The live upper contact of an outdoor fuse cutout needs a cover that keeps sleet off it and backs its spring. The cover lies on a flat contact leaf, 38 mm wide, that starts 16 mm behind the frame bolt; measured from that bolt and the leaf's top face, an M6 screw 22 mm ahead holds it, and the terminal's foot lies 2.5 mm up and reaches the leaf through it with a round dimple that tapers from 25 to 20 mm on the bolt's axis. At 101.4 mm ahead, above the 22 mm crown of the fuseholder's cap, a coil spring of 34 mm outside and 28.4 mm inside pushes up with 76 N, or 88 N as the cap snaps in, and through it stands a 6 mm rivet whose 12 mm head has its underside 1.9 mm up and must be caught 5 mm lower; 100,000 a year are needed.

Sheet steel is enough, because no current has to cross this part. It is blanked and die formed from 1.9 mm S235, then galvanised. With zinc it is 2.04 mm thick, so the terminal's foot stays clear of it and all the bolt's force goes through the dimple, in a 25 mm hole.

- **Flanges:** the spring bends the cover at its screw. A flat strip would reach 88 × 79.4 / 26.1 = 268 MPa there, over the yield of 235. So the sides turn down 25 mm, falling to 16 mm at the front.
- **Well:** pressed 5 mm deep, it tapers from 26 to 16 mm. Below, it centres the spring; above, it lets the rivet's head sink 5 mm and no more. A 7.5 mm hole passes the rivet freely.
- **Cover:** it runs from 19 mm behind the bolt to 131 mm ahead, 19 mm past the crown's front edge. Inside it is 46 mm wide, 4 mm clear of the leaf on each side.

CAD program (CadQuery, mm):

```python
"""Hood, drawn upside down: x = 0 is the frame bolt's axis, z = 0 the hood's outer top face, and z points down, so the leaf's top face is z = 1.9."""

from math import cos, radians, tan
import cadquery as cq

BOLT_X = 60
SCREW_X = 22
SCREW_HOLE = 6.6
PIVOT = cq.Vector(118, 0, 27.5)
LEAN = 1.8
HOLDER = cq.Location(PIVOT, cq.Vector(0, 1, 0), -LEAN)
HOLDER_L = 288
TUBE_X = 52
TUBE_Z = -3
CAP_L = 26
CROWN_D = 22
CAP_Z = TUBE_Z + HOLDER_L - CAP_L
HOOD_T = 1.9
HOOD_R = 2
HOOD_W = 50
HOOD_BACK = -19
HOOD_FRONT = 131
HOOD_SIDE = [(HOOD_BACK, 25, 5), (80, 25, 60), (HOOD_FRONT, 16, 7)]
SPRING_D = 34
WELL_D = 16
WELL_H = 5
GUIDE_HOLE = 7.5
SEAT = (HOLDER * cq.Location(cq.Vector(TUBE_X, 0, CAP_Z + CAP_L - CROWN_D / 2))).toTuple()[0]
DOME_X = SEAT[0] - BOLT_X
DIMPLE_HOLE = 25


def hood_form(wall):
    """The room inside the hood, grown by wall. The hood lies on its back."""
    y, z, r = HOOD_W / 2 - HOOD_T + wall, HOOD_T - wall, WELL_D / 2 - wall * tan(radians(22.5))
    room = (
        cq.Workplane("YZ", origin=(HOOD_BACK - 10, 0, 0))
        .center(0, (30 + z) / 2)
        .rect(2 * y, 30 - z)
        .extrude(HOOD_FRONT - HOOD_BACK + 20)
        .edges("|X and <Z")
        .fillet(HOOD_R + wall)
    )
    # lengths the roundings take from the lines at the foot and the top of the dome
    foot = (HOOD_R + wall) * tan(radians(22.5))
    top = (HOOD_R + z) * tan(radians(22.5))
    c = cos(radians(45))
    dome = (
        cq.Workplane("XZ", origin=(DOME_X, 0, z))
        .moveTo(0, -1)
        .lineTo(SPRING_D / 2, -1)
        .lineTo(SPRING_D / 2, 0)
        .lineTo(r + WELL_H + foot, 0)
        .tangentArcPoint((r + WELL_H - foot * c, foot * c), relative=False)
        .lineTo(r + top * c, WELL_H - top * c)
        .tangentArcPoint((r - top, WELL_H), relative=False)
        .lineTo(0, WELL_H)
        .close()
        .revolve(360, (0, 0), (0, 1))
    )
    return room.cut(dome)


side = (
    cq.Workplane("XZ")
    .polyline([(HOOD_BACK, -1), *[c[:2] for c in HOOD_SIDE], (HOOD_FRONT, -1)])
    .close()
    .extrude(HOOD_W, both=True)
)
for x, z, radius in HOOD_SIDE:
    side = side.edges(cq.selectors.NearestToPointSelector((x, 0, z))).fillet(radius)

hood = hood_form(HOOD_T).cut(hood_form(0)).intersect(side)
for x, diameter in [(0, DIMPLE_HOLE), (SCREW_X, SCREW_HOLE), (DOME_X, GUIDE_HOLE)]:
    hood = hood.cut(cq.Workplane("XY").center(x, 0).circle(diameter / 2).extrude(HOOD_W, both=True))

result = hood
```
